Soft copper jaws that hold a fuse need a lasting squeeze from outside, and this part must give it: 20 to 30 N on each jaw at up to 105 °C. The copper clip is a U, 12 mm wide and 0.8 mm thick. Across its base it measures 25 mm outside, with corners rounded to an outside radius of 3.2 mm. Measured from the inside of its base, the force should act 12.5 mm up, where the jaws are 23.8 mm apart over their outsides with a fuse in. The housing leaves 0.95 mm behind the clip's base and 31 mm across the jaws. In one of the two positions, ribs 8.4 mm apart bear on the clip's base and must not be covered. The part is pushed on from behind by hand, and 200,000 are needed a year.

Copper relaxes under load when warm, so the squeeze comes from hard stainless strip, type 301, which keeps its force and does not rust.

It is a second U that wraps the clip. The strip is 0.8 mm thick, which fits the 0.95 mm behind the base, and 8 mm wide, which passes between the ribs. The legs lean inwards to touch the jaws 12.5 mm up, then turn out by 1.2 mm so the ends slide over the clip during assembly. The ends stand 24.1 mm apart and land on the clip's rounded corners, which lead them out over its 25 mm. Inside its own corners the part is 25.2 mm wide, just clear of the clip, so that the squeeze goes to the jaws.

At 23 N on a lever of 13.7 mm, the bending stress is 23 x 13.7 / 0.85 = 370 MPa, low for strip of 1400 MPa, so little force should be lost over the years. The base bends with the legs, and together they give only about 24 N per mm. The legs therefore stand 21.9 mm apart when free, so a fuse spreads each by 0.95 mm. That gives 24 x 0.95 = 23 N on each jaw, or some 27 N where the base uses up the 0.15 mm left behind it and meets the housing. Legs 23.15 mm apart would be spread by only 0.32 mm and give 24 x 0.32 = 8 N, not the 20 N needed. The force itself is still to be tested. Pushing the part on spreads each leg further, by 1.55 mm at the clip's corners. This takes 24 x 1.55 = 37 N on each leg and stresses the strip to some 600 MPa, from which it still springs back. The bends have an inside radius of 3.2 mm, four times the thickness, because strip this hard cracks in tight bends.

The part in build123d (millimetres):

```python
"""Clip spring."""

from build123d import *

CLIP_T = 0.8
JAW_GAP = 21.7
SPRING_W, SPRING_T, SPRING_TOUCH = 8, 0.8, 12.5


def both_ways(half):
    """Corners of a strip that is symmetric about x = 0, from those of its right half."""
    return [(-x, y) for x, y in reversed(half)] + half


JAW_X = (JAW_GAP + CLIP_T) / 2
PRESS_X = JAW_X + (CLIP_T + SPRING_T) / 2 - 0.83  # free legs 21.9 apart; a fuse spreads each by 0.95
CLIP_SPRING = (both_ways([(13.7, -CLIP_T - SPRING_T / 2), (PRESS_X, SPRING_TOUCH), (PRESS_X + 1.2, SPRING_TOUCH + 3)]),
               [3.2] * 4, SPRING_T, SPRING_W)


def strip(corners, radii, thickness, width):
    with BuildPart() as bent:
        with BuildSketch():
            with BuildLine():
                FilletPolyline(*corners, radius=[r + thickness / 2 for r in radii])
            trace(line_width=thickness)
        extrude(amount=width / 2, both=True)
    return bent.part


result = strip(*CLIP_SPRING)
```
